A survey prism rides up and down in a tower on a small carriage. This part joins the two, and it should be easy to fit and remove with the tower closed.

- Below: the carriage's M8 thread, 13 mm deep, on the prism's axis.
- Above: the prism's 3/8"-16 UNC socket, 15 mm deep. The prism is 58 mm across.
- The prism's seat is 72 mm above the carriage's top.
- A fixed screw head comes within 6.4 mm of the axis, up to 12 mm above the raised carriage. The carriage goes down 50 mm past it.
- The tower's top opening is 64 mm wide and lies 66 mm above the raised carriage.
- Worst load: 80 N down on the prism's rim, when the lift stalls against a hand.
- 12 a year.

The prism's place depends on two threads and two shoulders on one axis, which is turning work. I start from 6061-T6 hexagon bar, 19.05 mm across flats, because a 6 mm collar of the hexagon can then stay at the top for a spanner. With the lift raised, that collar stands just above the tower's opening.

Below the collar the rod is 12 mm across and passes the fixed screw head with 0.4 mm to spare. When the carriage is down, the collar's underside is still 16 mm above the level of the raised carriage's top, clear of that head.

The M8 end is 11 mm long and the 3/8"-16 stud 13 mm, so neither bottoms. A relief groove behind each thread lets the shoulders seat fully.

The weakest section is the lower groove, 6.2 mm across. A stall at the prism's rim bends it with 80 × 29 = 2,320 N mm, or 99 MPa against a yield of 240.

The model, in FreeCAD:

```python
"""Prism rod. Turned from hexagon bar, of which a collar stays for the spanner."""

import math

import FreeCAD as App
import Part
from FreeCAD import Vector

EDGE = 0.4  # chamfer on turned and bored edges
LIFT_BELOW_TOP = 66
PRISM_ABOVE_TOP = 6
ROD_D, ROD_LENGTH, ROD_HEX, ROD_COLLAR, ROD_FOOT = 12, LIFT_BELOW_TOP + PRISM_ABOVE_TOP, 19.05, 6, 11
STUD_D = 9.525
STUD_LENGTH = 13
ROD_RELIEFS = ((6.2, 2), (7.4, 3))  # diameter and width behind each thread


def stepped(start, *steps):
    """Corners (diameter, z) of a turned outline that begins at z = start; each step is (diameter, end). Proud edges are chamfered, and a mere change of fit tapers."""
    points = []
    for n, (d, end) in enumerate(steps):
        start += 1 if n and abs(d - steps[n - 1][0]) < 0.1 else 0
        before, after = (k not in range(len(steps)) or d - steps[k][0] > 2 * EDGE for k in (n - 1, n + 1))
        points += [(d - 2 * EDGE, start), (d, start + EDGE)] if before else [(d, start)]
        points += [(d, end - EDGE), (d - 2 * EDGE, end)] if after else [(d, end)]
        start = end
    return points


ROD_OUTSIDE = stepped(-ROD_FOOT, (8, 0), (ROD_D, ROD_LENGTH - ROD_COLLAR), (25, ROD_LENGTH), (STUD_D, ROD_LENGTH + STUD_LENGTH))
ROD_GROOVES = ((ROD_RELIEFS[0][0], -ROD_RELIEFS[0][1], 0), (ROD_RELIEFS[1][0], ROD_LENGTH, ROD_LENGTH + ROD_RELIEFS[1][1]))


def outline(points):
    return Part.Face(Part.makePolygon([*points, points[0]]))


def half_section(outside, inside=None):
    """The face that is revolved about z; corners are (diameter, z), and without an inside it is solid."""
    inside = inside or [(0, outside[0][1]), (0, outside[-1][1])]
    return outline([Vector(d / 2, 0, z) for d, z in [*outside, *inside[::-1]]])


def band(d0, d1, z0, z1):
    return half_section([(d1, z0), (d1, z1)], [(d0, z0), (d0, z1)])


def turned(face):
    return face.revolve(Vector(0, 0, 0), Vector(0, 0, 1), 360)


hex_radius = ROD_HEX / 2 / math.cos(math.pi / 6)
hexagon = outline([
    Vector(hex_radius * math.cos(k * math.pi / 3), hex_radius * math.sin(k * math.pi / 3), -2 * ROD_LENGTH)
    for k in range(6)
])

rod = turned(half_section(ROD_OUTSIDE))
rod = rod.common(hexagon.extrude(Vector(0, 0, 4 * ROD_LENGTH)))
for d, z0, z1 in ROD_GROOVES:
    rod = rod.cut(turned(band(d, ROD_D, z0, z1)))

result = rod.removeSplitter()
Part.show(result)
```
